A core gives a pool robot's handle its lift: each of the two should displace enough water for about 6 N, since more would stop the robot from sinking. It lies loose in a flooded plastic shell. From the handle's middle (x), mid-plane (y) and pivot line (z), in mm, the shell is free inside from x 77.3 to 213.4, and its section has corners near (y ±11.7, z 173.5), (±65, 227) and (±46, 248), narrowing slightly towards the middle of the handle. Thumb recesses at both ends come down to z 245. The shell opens at x 185, and the core goes in there from outside. Yearly need: 80,000.

Closed-cell foam keeps its lift even when the shell round it leaks, so the core is moulded from a charge with no skin of its own.

It follows the shell's section and has its largest section at x 185, where the shell opens. From there it tapers both ways, so it leaves a mould that parts at that plane, and it also slides in with a little play. For this the outline's top corners lie at y ±50, which leaves about 0.25 mm at the two upper slopes near x 185. At ±51 these slopes would stand up to 0.4 mm into the shell's walls, so the core would jam there and not lie loose. The flat top stays below z 245 and so passes under both thumb recesses.

Filled out, this shape would displace about 760 cm³, or 7.5 N. A bore along x at z 217, 38 across at its mouths, floods and takes away about 140 cm³. That leaves some 620 cm³ and, less the foam's weight, about 5.9 N. Trim can be changed later by changing only the mould's core pins.

CAD program (OpenSCAD, mm):

```openscad
// Float core. x and y are the brief's; z starts 216 below the handle's pivot line, so the brief's z 217 is 433 here.

$fn = 96;
eps = 0.01;

POD_X = [72, 202];
ARM_FACE_X = [211.5, 219];
CAP_X = 185;
HEART = [[12.5, 387.5, 6], [68, 443, 20]];  // y, z, corner radius

// A whole outline from its right half, listed upward.
function symmetric(half) = concat(
    half,
    [for (k = [len(half) - 1 : -1 : 0]) [-half[k][0], half[k][1], half[k][2]]]
);

outline = symmetric(concat(HEART, [[50, 462.5, 8]]));  // top corners further out would jam the upper slopes in the shell

function point(corner) = [corner[0], corner[1]];
function unit(v) = v / norm(v);

// The arc at corner p, between the directions a in and b out of it, offset outward.
function arc(p, a, b, r, by) =
    let (
        turn = acos(a * b),
        centre = p + unit(b - a) * r / cos(turn / 2),
        start = atan2(-a[0], a[1]),
        steps = ceil(turn * $fn / 360)
    )
    [for (k = [0 : steps])
        let (t = start + turn * k / steps)
        centre + (r + by) * [cos(t), sin(t)]];

// An anticlockwise convex outline with its corners rounded, offset outward.
module grown(corners, by) {
    n = len(corners);
    polygon([
        for (k = [0 : n - 1])
            let (
                p = point(corners[k]),
                a = unit(p - point(corners[(k + n - 1) % n])),
                b = unit(point(corners[(k + 1) % n]) - p)
            )
            each arc(p, a, b, corners[k][2], by)
    ]);
}

// A thin slice of the core, from x upward.
module level(by, x) {
    translate([x, 0, 0])
        rotate([90, 0, 90])
            linear_extrude(eps)
                grown(outline, by);
}

// Holes from both ends, narrowing to the cap.
module flood_holes(d, draft) {
    pod_r = d / 2 - (CAP_X - POD_X[0]) * tan(draft);
    arm_r = d / 2 - (ARM_FACE_X[1] - CAP_X) * tan(draft);
    translate([0, 0, 433])
        rotate([90, 0, 90])
            rotate_extrude()
                polygon([
                    [0, POD_X[0]],
                    [d / 2, POD_X[0]],
                    [pod_r, CAP_X],
                    [arm_r, CAP_X],
                    [d / 2, ARM_FACE_X[1]],
                    [0, ARM_FACE_X[1]]
                ]);
}

difference() {
    hull() {
        level(-4.4, POD_X[0] + 5.4);
        level(-2.3, CAP_X - eps / 2);
        level(-3, ARM_FACE_X[1] - 5.7 - eps);
    }
    flood_holes(38, 1);  // floods, and so brings the core's lift down to about 6 N
}
```
